- Upright shaft of a shredder mill. It carries a welded knife cage at its top, a fan wheel and a belt pulley below.
- Heights in mm below the underside of the cage's top plate, which is 24 thick with a 50 bore.
- Grease shield, pressed on, bore 59.92: 0 to 8. Grease must come out just under it, fed from the shaft's top.
- Bearing 6210 (50 x 90 x 20): 16 to 36. Bearing 6209 (45 x 85 x 19): 113 to 132. A spacer joins their inner rings.
- Fan hub, bore 40, key 12 x 8: 255.5 to 295.5. Pulley bush, bore 40, same key: 316 to 348.
- All these go on from below.
- A cut pushes the cage sideways with 5 kN, 38 above the datum. Belt pull: 900 N at 330.5. Speed 2,263 rpm; motor torque at most 63 N m.
- The knives run at a 0.15 gap.
- 150 a year.

Bearings, hub and pulley go on from below, so the diameters grow upward as far as the cage: 40, 44, 45, 49.5, 50 and 60 mm. The 44 and 49.5 mm lengths let each bearing slide freely to its seat. S355 is turned to 378 mm long, and it welds well to the cage.

- **Top:** a 50 mm stub fills the cage's bore, with a 5 mm chamfer for the weld. The 60 mm neck below supports the cage, carries the shield and stops the upper bearing.
- **Seats:** they are ground between centres, with undercuts at the shoulders. The nipple's thread is cut after that, as it leaves only 0.5 mm of the top centre's cone. The cage's knife seats are later cut true to them, as weld distortion would use up the 0.15 mm gap.
- **Retention:** a circlip under the lower bearing holds both inner rings against the neck; another sits under the pulley.
- **Strength:** a cut bends the shaft most at the middle of the upper bearing, where 5,000 x 64 / 12,270 gives 26 MPa.
- **Grease:** an M6 nipple thread leads to a 5 mm bore and a 3 mm cross hole under the shield.

The model, in OpenSCAD:

```openscad
// Rotor shaft. z points up from the floor under the machine; the brief's datum,
// the underside of the cage's top plate, is at SPIDER_Z = 594.

$fn = 96;
eps = 0.01;

BED_Z = 465;
PLATE_T = 19.5;
UNDER_Z = BED_Z - PLATE_T;
SPIDER_T = 24;
ARM_H = 104;
ROTOR_Z = BED_Z + 1;
ARM_Z = ROTOR_Z + SPIDER_T;
SPIDER_Z = ARM_Z + ARM_H;
ROTOR_TOP = SPIDER_Z + SPIDER_T;
HOUSING_SEAT = 4;
CAP_T = 5;
CAP_SPIGOT = [82, 2];
FLINGER_T = 8;
MAZE_GAP = 1;
FLINGER_Z = SPIDER_Z - FLINGER_T;
GREASE_HOLE = 3;
NIPPLE_THREAD = 10;
HOUSING_Z = BED_Z - HOUSING_SEAT;
HOUSING_TOP = FLINGER_Z - MAZE_GAP - CAP_T;
GREASE_Z = FLINGER_Z - GREASE_HOLE / 2;
GREASE_DEPTH = ROTOR_TOP - GREASE_Z + GREASE_HOLE;
LOWER_BEARING = [45, 85, 19];
UPPER_BEARING = [50, 90, 20];
BEARING_GRIP = 0.01;
LOWER_BEARING_Z = HOUSING_Z + 1;
UPPER_BEARING_Z = HOUSING_TOP - CAP_SPIGOT[1] - UPPER_BEARING[2];
SHAFT_D = 40;
SHANK_D = 44;
WAIST_D = 49.5;
NECK_D = 60;
STUB_D = 50;
SHAFT_END = 240;
SHAFT_CHAMFERS = [1.5, 1, 5];  // the last chamfer takes the weld
KEY = [28, 12, 8];
KEY_DEPTH = 5;
RELIEF = [2.5, 0.3];
CENTRE_DEPTH = 6;
CIRCLIP_SINK = 1.25;
CIRCLIP_SLOT = 1.85;
FAN_H = 90;
FAN_T = 3;
FUNNEL_H = 57;
FAN_COVER_Z = UNDER_Z - FUNNEL_H - FAN_T;
FAN_Z = FAN_COVER_Z - FAN_H;
HUB_Z = FAN_Z + 3;
HUB_H = 40;
PULLEY_Z = 246;
M6 = 6;
M6_PITCH = 1;

KEYS = [HUB_Z + 18, PULLEY_Z + 16];
// [diameter, top] of each step, from the bottom up
SHAFT_STEPS = [
    [SHAFT_D, HUB_Z + HUB_H],
    [SHANK_D, LOWER_BEARING_Z - 7],
    [LOWER_BEARING[0] + BEARING_GRIP, LOWER_BEARING_Z + LOWER_BEARING[2] + 1],
    [WAIST_D, UPPER_BEARING_Z],
    [UPPER_BEARING[0] + BEARING_GRIP, UPPER_BEARING_Z + UPPER_BEARING[2]],
    [NECK_D, SPIDER_Z],
    [STUB_D, ROTOR_TOP]
];
JOURNALS = [SHAFT_STEPS[0], SHAFT_STEPS[2], SHAFT_STEPS[4]];
CIRCLIPS = [[SHAFT_D, PULLEY_Z], [LOWER_BEARING[0], LOWER_BEARING_Z]];

// The modules down to shaft_profile draw in (radius, z).

// Cuts the corner at diameter d; up = 1 for a lower edge, -1 for an upper one.
module edge_chamfer(d, z, width, up) {
    translate([d / 2, z])
        polygon([
            [-width - eps, -up * eps],
            [eps, -up * eps],
            [eps, up * (width + eps)]
        ]);
}

// A lathe centre that goes into the end face at z.
module centre(z, up) {
    translate([0, z])
        polygon([
            [0, -up * eps],
            [(CENTRE_DEPTH + eps) * tan(30), -up * eps],
            [0, up * CENTRE_DEPTH]
        ]);
}

// A groove of the given width under z.
module groove(d, z, sink, width) {
    translate([d / 2 - sink, z - width])
        square([NECK_D, width]);
}

// A hole under z = 0, tapped or reamed to d, that ends in the drill's point.
module blind_hole(d, depth, drill, drilled) {
    polygon([
        [0, eps],
        [d / 2, eps],
        [d / 2, -depth],
        [drill / 2, -depth],
        [drill / 2, -drilled],
        [0, -drilled - drill / 2 * tan(20)]
    ]);
}

module shaft_profile() {
    difference() {
        for (i = [0 : len(SHAFT_STEPS) - 1]) {
            low = i == 0 ? SHAFT_END : SHAFT_STEPS[i - 1][1];
            translate([0, low])
                square([SHAFT_STEPS[i][0] / 2, SHAFT_STEPS[i][1] - low]);
        }

        edge_chamfer(SHAFT_D, SHAFT_END, SHAFT_CHAMFERS[0], 1);
        edge_chamfer(NECK_D, JOURNALS[2][1], SHAFT_CHAMFERS[1], 1);
        edge_chamfer(STUB_D, ROTOR_TOP, SHAFT_CHAMFERS[2], -1);

        centre(SHAFT_END, 1);
        centre(ROTOR_TOP, -1);

        // grease goes down the middle and out under the shield
        translate([0, ROTOR_TOP])
            blind_hole(M6, NIPPLE_THREAD, M6 - M6_PITCH, GREASE_DEPTH);

        for (j = JOURNALS)
            groove(j[0], j[1], RELIEF[1], RELIEF[0]);
        for (c = CIRCLIPS)
            groove(c[0], c[1], CIRCLIP_SINK, CIRCLIP_SLOT);
    }
}

module keyway() {
    rotate([90, 0, 90])
        linear_extrude(KEY[2])
            hull()
                for (side = [-1, 1])
                    translate([0, side * (KEY[0] - KEY[1]) / 2])
                        circle(d = KEY[1]);
}

module shaft() {
    difference() {
        rotate_extrude()
            shaft_profile();

        translate([0, 0, GREASE_Z])
            rotate([0, 90, 0])
                cylinder(d = GREASE_HOLE, h = 2 * NECK_D, center = true);

        for (z = KEYS)
            translate([SHAFT_D / 2 - KEY_DEPTH, 0, z])
                keyway();
    }
}

shaft();
```
